Twelve places on an assembly machine need a fixed thread behind a removable sheet panel: eight on the cabinet's legs, four inside the operator's console. One design should serve all of them, 240 a year.

At each place a flat steel wall stands square to the panel. The panel's M5 screw runs parallel to that wall, 13 mm from it, and the panel lies flat against the piece. Holes in the panels are 5.5 or 6.5 mm, and the walls are only placed to about a millimetre. Someone tugging at a panel may put 100 N on one screw. The walls are coated after the piece is in place. Keep within 30 mm along the wall.

A screw 13 mm from a wall asks for a small shelf with a thread in it. I make it a square of S235, 26 x 26 mm, with the M5 thread at its centre. Whichever edge is welded to the wall, the screw sits 13 mm out, so it can't be fitted the wrong way round.

It is laser-cut from 6.35 mm plate. That gives the thread 6.35/0.8, almost eight turns. At the weld, 100 N x 13 mm on a 26 x 6.35 mm section makes about 7 MPa.

Since the walls are only placed to a millimetre, the hole is spotted through the panel after welding, then tapped, before the coat goes on. A plug keeps the coat out of the thread, where it would bind the screw. The corners have a 1 mm radius.

The part in build123d (millimetres):

```python
"""Panel tab."""

from collections import namedtuple
from functools import cache
from math import radians, tan
from build123d import *

UP = (0, 0, 1)
DOWN = (0, 0, -1)
CUT = Mode.SUBTRACT
PLATE_6 = 6.35
PITCH = {3: 0.5, 4: 0.7, 5: 0.8, 6: 1, 8: 1.25, 10: 1.5, 12: 1.75, 16: 2}
DRILL_POINT = 118


def level(z, points):
    return [(x, y, z) for x, y in points]


TAB = 26
Holes = namedtuple("Holes", "kind d at depth way blind head sunk cone", defaults=(DOWN, False, 0, 0, 0))


def tapped(size, at, depth, way=DOWN, blind=False):
    return Holes("tap", size, at, depth, way, blind)


def pilot(holes):
    """Diameter and full depth of the drill that goes before a tap or a reamer."""
    if holes.kind == "tap":
        return round(holes.d - PITCH[holes.d] + 0.01, 1), holes.depth + 3 * PITCH[holes.d] * holes.blind
    if holes.kind == "ream":
        return round(holes.d - (0.2 if holes.d < 13 else 0.5), 1), holes.depth + 2 * holes.blind
    return holes.d, holes.depth


CENTRE = [(0, 0)]
TAB_HOLES = {"panel": tapped(5, level(PLATE_6, CENTRE), PLATE_6)}


def boss(d, length, at=(0, 0, 0), way=UP, mode=Mode.ADD, to=None):
    """A cylinder, or a cone that ends at the diameter 'to'."""
    with Locations(Plane(origin=at, z_dir=way)):
        if to is None:
            Cylinder(d / 2, length, align=(Align.CENTER, Align.CENTER, Align.MIN), mode=mode)
        else:
            Cone(d / 2, to / 2, length, align=(Align.CENTER, Align.CENTER, Align.MIN), mode=mode)


def pad(width, height, zs, radius=0, at=CENTRE, mode=Mode.ADD):
    with BuildSketch(Plane.XY.offset(zs[0])) as outline:
        with Locations(*at):
            RectangleRounded(width, height, radius) if radius else Rectangle(width, height)
    extrude(outline.sketch, zs[1] - zs[0], mode=mode)


def drill(*groups):
    for holes in groups:
        core, reach = pilot(holes)
        for at in holes.at:
            boss(holes.d, holes.depth, at, holes.way, CUT)
            if holes.sunk:
                boss(holes.head, holes.sunk, at, holes.way, CUT)
            if holes.cone:
                boss(holes.cone, holes.cone / 2, at, holes.way, CUT, to=0)
            if holes.blind:
                boss(core, reach, at, holes.way, CUT)
                boss(core, core / 2 / tan(radians(DRILL_POINT / 2)), Vector(at) + Vector(holes.way) * reach, holes.way, CUT, to=0)


@cache
def make_panel_tab():
    with BuildPart() as piece:
        pad(TAB, TAB, (0, PLATE_6), 1)
        drill(*TAB_HOLES.values())
    return piece.part


result = make_panel_tab()
```
